A small centrifugal fan makes the suction of a robot vacuum cleaner. Wanted: its bladed wheel. Heights are from the motor's mounting face.
- The fan should give 700 Pa at 14,000 rpm, from a 10 W motor that turns anticlockwise seen from above.
- The wheel is fixed to a knurled brass bush, 4.5 mm across, from height 2.6 to 9.6 mm, which sits on the motor's shaft.
- Two screw heads rise to 4.1 mm, between radii of 6 and 11 mm.
- A separate ring closes the blades from above at 12 mm; air enters through its 22 mm eye.
- The housing's wall comes as near as 24.5 mm to the axis.
- Filtered air with traces of fine dust; 600 hours of running; quiet.
- 200,000 a year.

Pressure sets the diameter. At 44 mm the rim moves at 32 m/s, and 1.2 x 32² gives an ideal 1,230 Pa; the fan must turn 57% of that into suction, which is to be tested. The 2.5 mm left to the housing's nearest wall keeps blade noise down.

I mould the wheel in acetal, directly round the brass bush, whose knurl then carries the torque. Rim speed loads the plastic with only 1,410 x 32² = 1.4 MPa.

Ten blades start at the eye's edge and curve back against the rotation, which limits the motor's load when the flow is free. They are 1.1 mm thick at the foot and 6.1 mm high, up to the closing ring at 12 mm, and taper slightly so that they leave the mould.

The back plate is 1.3 mm thick and starts at 4.6 mm, 0.5 mm above the screw heads. A collar grips the bush from 3.1 to 9.1 mm, with a sloped foot that turns the air outward.

The model, in FreeCAD:

```python
"""Impeller."""

import math
import FreeCAD as App
import Part
from FreeCAD import Vector

DRAFT = 0.6
IMPELLER_D, IMPELLER_EYE, IMPELLER_BLADES = 44, 22, 10
IMPELLER_Z, IMPELLER_TOP = 4.6, 12
IMPELLER_HUB_D = 4.5
IMPELLER_HUB_Z = 2.6
IMPELLER_HUB_L = 7


def polar(r, angle, z=0):
    return Vector(r * math.cos(math.radians(angle)), r * math.sin(math.radians(angle)), z)


def revolved(profile):
    """A profile of (r, z), revolved about z."""
    points = [Vector(r, 0, z) for r, z in profile]
    face = Part.Face(Part.makePolygon(points + points[:1]))
    return face.revolve(Vector(0, 0, 0), Vector(0, 0, 1), 360)


def drafted_blade(start, middle, end, half, height, lean=DRAFT):
    """A round-ended blade along an arc that runs clockwise, narrowing on the way up."""
    arc = Part.Arc(start, middle, end).toShape()
    center = arc.Curve.Center
    tip = half - height * math.tan(math.radians(lean))
    up = Vector(0, 0, height)

    out = (start - center).normalize()
    points = [start - out * half, start + out * half, start + out * tip + up, start - out * tip + up]
    section = Part.Face(Part.makePolygon(points + points[:1]))
    sweep = math.degrees(arc.Length / arc.Curve.Radius)
    body = section.revolve(center, Vector(0, 0, -1), sweep)

    # half a cone rounds off each end
    ends = []
    for point, turn in ((start, 0), (end, 180)):
        angle = math.degrees(math.atan2(point.y - center.y, point.x - center.x)) + turn
        cone = Part.makeCone(half, tip, height, point, Vector(0, 0, 1), 180)
        ends.append(cone.rotated(point, Vector(0, 0, 1), angle))
    return body.multiFuse(ends).removeSplitter()


plate, r = IMPELLER_Z + 1.3, IMPELLER_HUB_D / 2
low, high = IMPELLER_HUB_Z + 0.5, IMPELLER_HUB_Z + IMPELLER_HUB_L - 0.5
blade = drafted_blade(
    polar(IMPELLER_EYE / 2, 0, plate),
    polar(16.5, -22, plate),
    polar(IMPELLER_D / 2 - 0.6, -34, plate),
    0.55,
    IMPELLER_TOP - plate,
)
hub = revolved([(r, low), (r + 1.5, low), (r + 1.6, IMPELLER_Z), (IMPELLER_D / 2, IMPELLER_Z), (IMPELLER_D / 2, plate), (r + 2.8, plate), (r + 1.6, plate + 1.2), (r + 1.2, high), (r, high)])
blades = [blade.rotated(Vector(0, 0, 0), Vector(0, 0, 1), k * 360 / IMPELLER_BLADES) for k in range(IMPELLER_BLADES)]

result = hub.multiFuse(blades).removeSplitter()
Part.show(result)
```
